The red button of a 400 V machine switch, pressed by thumb or by an emergency flap. Datum: its axis, z = 0 on the box's front wall, positive outward.

- Guide: well 22.6 x 39 mm up to z = 7.8. In it a bush, 8.9 mm across at its top at z = 13, has a 5.5 mm square bore, slightly narrower toward its inner end at z = -2.7.
- Return spring round the bush: 11.2 mm outside, 18.3 mm long at rest, standing on z = 0.
- Rubber boot: its rim at z = 7.8 has an opening of 22.4 x 34.4 mm. Above z = 17.5 its inside tapers from 20 x 31 to 15.8 x 18.8 mm at z = 26.
- The shut flap, with the boot's skin under it, ends at z = 21.6 and must press the button by 4.4 mm.
- Inside, push a rocker's rounded arm from z = -5.9 to -10.9, with 29 N.
- 100 N on the button.
- Insulating, self-extinguishing.
- 50,000 a year.

The thumb may land anywhere on a face 18 mm high, yet the rocker needs a straight push. So a cross-shaped stem runs through the whole 15.7 mm of the bush. I mould the button in PA6 V0, which slides well and keeps the finger insulated from the switch.

The top is at 21.6 + 4.4 = 26 mm. The stem ends at z = -5.6, just short of the rocker, and a stroke of 5.3 mm takes it to -10.9. Small notches at its end clear the tilting arm.

Four wider ribs inside end at z = 18.3. Their outer ends seat the spring. Their inner parts land on the bush after 5.3 mm, so a hard push goes into the box and not into the rocker: 100 / (4 x 1.6 x 1.7) = 9 MPa.

The flange is 21.8 x 38.2 mm. It fits the well with 0.4 mm of play a side and is too high for the boot's opening, which keeps the button in. The body is hollow, with walls of about 1.5 mm.

CAD program (FreeCAD, mm):

```python
"""Stop button."""

from math import radians, sqrt, tan

import FreeCAD as App
import Part
from FreeCAD import Vector

DRAFT = 0.6
PLAY = 0.2
WALL = 2.5
SEAM = 49
FRONT_Z = 27.5
GUIDE_TOP = 7.8
WELL_W = 22.6
WELL_H = 39
WELL_R = 6
STEM = 5
BUSH_TOP = 13
BUTTON_X, BUTTON_W, BUTTON_H, BUTTON_R, BUTTON_WALL = 13.5, 20, 31, 2.5, 1.5
STOP_KNEE = 17.5
STOP_TOP = 26
STOP_W = 15
STOP_H = 18
STROKE = 4
STOP_STROKE = 5.3
BUTTON_SEAT = BUSH_TOP + STOP_STROKE
PIVOT_X = 6
PIVOT_Z = 7
ROCKER_END = 2.6
LEVERAGE = (BUTTON_X - PIVOT_X) / PIVOT_X
STEM_END = PIVOT_Z + LEVERAGE * STROKE / 2 - ROCKER_END / 2 - STOP_STROKE
MODULE_IN = WALL + (SEAM - FRONT_Z) * tan(radians(DRAFT))
SPRINGS = {"button": (0.7, 11.2, 7, 24.5, BUTTON_SEAT)}


def outline(w, h, r, z, inset=0):
    """A rounded rectangle at z, with its sides and corners moved in by the inset."""
    x, y, r = w / 2 - inset, h / 2 - inset, r - inset
    s = r * (1 - sqrt(0.5))
    corners = [
        (Vector(x - r, -y, z), Vector(x - s, -y + s, z), Vector(x, -y + r, z)),
        (Vector(x, y - r, z), Vector(x - s, y - s, z), Vector(x - r, y, z)),
        (Vector(-x + r, y, z), Vector(-x + s, y - s, z), Vector(-x, y - r, z)),
        (Vector(-x, -y + r, z), Vector(-x + s, -y + s, z), Vector(-x + r, -y, z)),
    ]
    edges = []
    for i, (start, middle, stop) in enumerate(corners):
        edges.append(Part.LineSegment(corners[i - 1][2], start).toShape())
        edges.append(Part.Arc(start, middle, stop).toShape())
    return Part.Wire(edges)


def cross(span, seat_span, z0, seat, z1):
    """Cross-shaped stem from z0 down to z1, wider above the seat, narrowing by the draft."""
    def half(width, z):
        return width / 2 - (z0 - z) * tan(radians(DRAFT))

    side = [(half(seat_span, z0), z0), (half(seat_span, seat), seat),
            (half(span, seat), seat), (half(span, z1), z1)]
    side += [(-x, z) for x, z in reversed(side)]
    points = [Vector(x, -2, z) for x, z in side]
    length = Part.Face(Part.makePolygon(points + points[:1])).extrude(Vector(0, 4, 0))

    rib = [(half(1.7, z0), z0), (half(1.7, z1), z1), (-half(1.7, z1), z1), (-half(1.7, z0), z0)]
    points = [Vector(-seat_span, y, z) for y, z in rib]
    thickness = Part.Face(Part.makePolygon(points + points[:1])).extrude(Vector(2 * seat_span, 0, 0))

    arm = length.common(thickness)
    return arm.fuse(arm.rotated(Vector(0, 0, 0), Vector(0, 0, 1), 90)).removeSplitter()


flange = GUIDE_TOP - BUTTON_WALL
lean, roof, end = (STOP_KNEE - flange) * tan(radians(DRAFT)), STOP_TOP - BUTTON_WALL, -MODULE_IN - STEM_END

# Body and tapering nose
button = Part.makeLoft([
    outline(BUTTON_W, BUTTON_H, BUTTON_R, flange),
    outline(BUTTON_W, BUTTON_H, BUTTON_R, STOP_KNEE, lean),
    outline(STOP_W, STOP_H, (BUTTON_R - lean) / 2, STOP_TOP),
], True, True)
button = button.makeFillet(0.8, [e for e in button.Edges if e.BoundBox.ZMin > STOP_TOP - 0.01])

# Flange
button = button.fuse(Part.makeLoft([
    outline(WELL_W - 0.8, WELL_H - 0.8, WELL_R, flange),
    outline(WELL_W - 0.8, WELL_H - 0.8, WELL_R, GUIDE_TOP, BUTTON_WALL * tan(radians(DRAFT))),
], True, True)).removeSplitter()

# Hollow
hollow_w, hollow_h = BUTTON_W - 2 * BUTTON_WALL, BUTTON_H - 2 * BUTTON_WALL
button = button.cut(Part.makeLoft([
    outline(hollow_w, hollow_h, 1.2, flange),
    outline(hollow_w, hollow_h, 1.2, STOP_KNEE, lean),
    outline(STOP_W - 2.4, STOP_H - 1.8, (1.2 - lean) / 2, roof),
], True, True))

# The wide part seats the spring, and ends the stroke on the bush
stem = cross(STEM + PLAY, SPRINGS["button"][1] + PLAY, roof, BUTTON_SEAT, end)
for x in (-2, 2):
    stem = stem.cut(Part.makeBox(2, 2, 2, Vector(x - 1, -1, end - 1)))  # clears the rocker's arm

result = button.fuse(stem).removeSplitter()
Part.show(result)
```
